Between a servo motor's adapter plate and the gear housing of its planetary gearbox, 26 mm apart, a casing must carry the input hub's bearing and the rear bearing of the planet carrier. From the plate's face forward, it holds a 25 x 42 x 7 lip seal that starts 4 mm inside the plate's 54 mm bore; a 25 x 42 x 9 ball bearing from 5.7 to 14.7 mm, which must float 0.3 mm each way; and a tapered bearing's cup, 47 mm across, whose back lies at 18.5 mm on a spacer ground to suit. The gear housing offers a 67 mm bore and M5 threads on a 75 mm circle from 29°; the plate's M5 screws come through on the same circle from -29° and reach in 13 mm. The gearbox's four M6 mounting bolts, with 10 mm heads on an 85 mm circle from 45°, are reached past the casing's corners. The cup carries about 3,500 N, the casing 15 N m of motor reaction, and water jets must stay out. 3,000 a year.

Both bearings and the gear housing must share one axis, so the two seats and the front spigot are turned in one chucking, from 6061 bar. The ball bearing's seat runs from 5.4 to 15 mm: 9.6 mm for a 9 mm ring, which gives the float. At 15 mm a solid shoulder takes the spacer, so the carrier's thrust never reaches the ball bearing.

A web with a 39 mm hole parts the seal from that bearing. The front spigot is 6 mm long and has an O-ring groove 1.2 mm deep, which squeezes a 1.5 mm cord by a fifth. The screws into the gear housing sit in pockets 7 mm deep, so their 5 mm heads stay below the plate's face. The outside is milled to 76 mm square, with fluted corners.

CAD program (CadQuery, mm):

```python
"""Input housing."""

from math import cos, hypot, radians, sin, tan
import cadquery as cq

SLIP = 0.04  # off a spigot's diameter
SEAT = 0.01  # on the front spigot's diameter, for a close fit in the gear housing
LEAD_IN = 0.5
PITCH = {2.5: 0.45, 3: 0.5, 4: 0.7, 5: 0.8, 6: 1, 8: 1.25}
TAP_DRILL = {3: 2.5, 4: 3.3, 5: 4.2, 6: 5, 8: 6.8}
CLEARANCE = {2.5: 2.9, 3: 3.4, 4: 4.5, 5: 5.5, 6: 6.6, 8: 9}
DRILL_POINT, RUN_OUT = 140, 2  # degrees; pitches drilled past a thread
GLAND_DEPTH = 1.2
GLAND_WIDTH = 2
PLATE_T = 26
CASE_W, CASE_FLUTE_AT, CASE_FLUTE_R, INPUT_D, INPUT_LEN = 76, 24.5, 5.5, 87, 26
CASE_PCD, CASE_ANGLE, POCKET_R, POCKET_DEPTH = 75, 29, 5.2, 7
PLATE_BORE = 54
INPUT_SPIGOT = 4
CASE_SPIGOT_D = 67
CASE_SPIGOT_LEN = 6
CASE_THREAD = 14
HUB_BEARING, HUB_SEAL, HUB_SHOULDER_D, HUB_FLOAT = (25, 42, 9), (25, 42, 7), 39, 0.3  # ISO 15: 61905
REAR_TAPER = (25, 47, 15, 11.5)
SPACER_Z = 15
SPACER_X = PLATE_T + SPACER_Z
HUB_BEARING_X = SPACER_X - HUB_FLOAT - HUB_BEARING[2]


def polar(radius, angle):
    return radius * cos(radians(angle)), radius * sin(radians(angle))


def bolt_circle(diameter, count, start=0):
    return [polar(diameter / 2, start + k * 360 / count) for k in range(count)]


def corners(x, y):
    return [(x, y), (-x, y), (-x, -y), (x, -y)]


CASE_SCREWS = bolt_circle(CASE_PCD, 4, CASE_ANGLE)
PLATE_SCREWS = bolt_circle(CASE_PCD, 4, -CASE_ANGLE)
INPUT_OUTSIDE = [
    (PLATE_BORE - SLIP, -INPUT_SPIGOT, LEAD_IN), (PLATE_BORE - SLIP, 0), (INPUT_D, 0), (INPUT_D, INPUT_LEN),
    (CASE_SPIGOT_D + SEAT, INPUT_LEN), (CASE_SPIGOT_D + SEAT, INPUT_LEN + CASE_SPIGOT_LEN, 0.7)]
HUB_SEAL_Z, HUB_SHOULDER_Z = HUB_SEAL[2] - INPUT_SPIGOT, HUB_BEARING_X - HUB_FLOAT - PLATE_T
INPUT_INSIDE = [
    (HUB_SEAL[1], -INPUT_SPIGOT, -LEAD_IN), (HUB_SEAL[1], HUB_SEAL_Z), (HUB_SHOULDER_D, HUB_SEAL_Z), (HUB_SHOULDER_D, HUB_SHOULDER_Z), (HUB_BEARING[1], HUB_SHOULDER_Z),
    (HUB_BEARING[1], SPACER_Z, 0.3), (REAR_TAPER[1], SPACER_Z), (REAR_TAPER[1], INPUT_LEN + CASE_SPIGOT_LEN, -LEAD_IN)]
INPUT_GLAND = (CASE_SPIGOT_D - 2 * GLAND_DEPTH, INPUT_LEN + 1.5, INPUT_LEN + 1.5 + GLAND_WIDTH)


def chamfered(profile):
    """The profile's points with its chamfers worked in. At an end, a negative chamfer opens a bore's mouth."""
    points = []
    for k, (d, z, *rest) in enumerate(profile):
        if not rest:
            points.append((d, z))
            continue
        for j in (k - 1, k + 1):
            if 0 <= j < len(profile):
                dd, dz = profile[j][0] - d, profile[j][1] - z
                share = abs(rest[0]) / hypot(dd / 2, dz)
                points.append((d + dd * share, z + dz * share))
            else:
                points.append((d - 2 * rest[0], z))
    return points


def turned(profile, closed_at=0):
    """The area between a turned profile and the diameter closed_at, revolved about Z."""
    points = chamfered(profile)
    points += [(closed_at, z) for d, z in (points[-1], points[0]) if d != closed_at]
    return (
        cq.Workplane("XZ")
        .polyline([(d / 2, z) for d, z in points])
        .close()
        .revolve(360, (0, 0, 0), (0, 1, 0))
    )


def groove(diameter, start, end, closed_at):
    return turned([(diameter, start), (diameter, end)], closed_at)


def tapped_hole(d, depth):
    """A countersunk blind thread that goes up from z = 0; the drill runs deeper than the tap."""
    mouth, core, drilled = d + 0.6, TAP_DRILL[d], depth + RUN_OUT * PITCH[d]
    point = core / 2 / tan(radians(DRILL_POINT / 2))
    return turned([(0, drilled + point), (core, drilled), (core, depth), (d, depth), (d, (mouth - d) / 2), (mouth, 0), (mouth, -0.3)])


def rounded_squares(centres, width, radius, height):
    return (
        cq.Workplane("XY")
        .pushPoints(centres)
        .rect(width, width)
        .extrude(height)
        .edges("|Z")
        .fillet(radius)
    )


# The corner flutes of the gearbox, which clear the heads of its mounting bolts.
flutes = rounded_squares(
    corners(CASE_FLUTE_AT + CASE_W / 4, CASE_FLUTE_AT + CASE_W / 4), CASE_W / 2, CASE_FLUTE_R, INPUT_LEN)

# pockets for the heads of the case screws
px, py = (c - POCKET_R + 24 / 2 for c in CASE_SCREWS[0])
pockets = rounded_squares([(px, py), (-py, px), (-px, -py), (py, -px)], 24, POCKET_R, POCKET_DEPTH)

housing = (
    turned(INPUT_OUTSIDE)
    .cut(turned(INPUT_INSIDE))
    .cut(groove(*INPUT_GLAND, CASE_W))
    .intersect(cq.Workplane("XY").box(CASE_W, CASE_W, 4 * INPUT_LEN))
    .cut(flutes)
    .cut(pockets)
    .cut(cq.Workplane("XY").pushPoints(CASE_SCREWS).circle(CLEARANCE[5] / 2).extrude(INPUT_LEN))
)
thread = tapped_hole(5, CASE_THREAD + 1)
for x, y in PLATE_SCREWS:
    housing = housing.cut(thread.translate((x, y, 0)))

result = housing
```
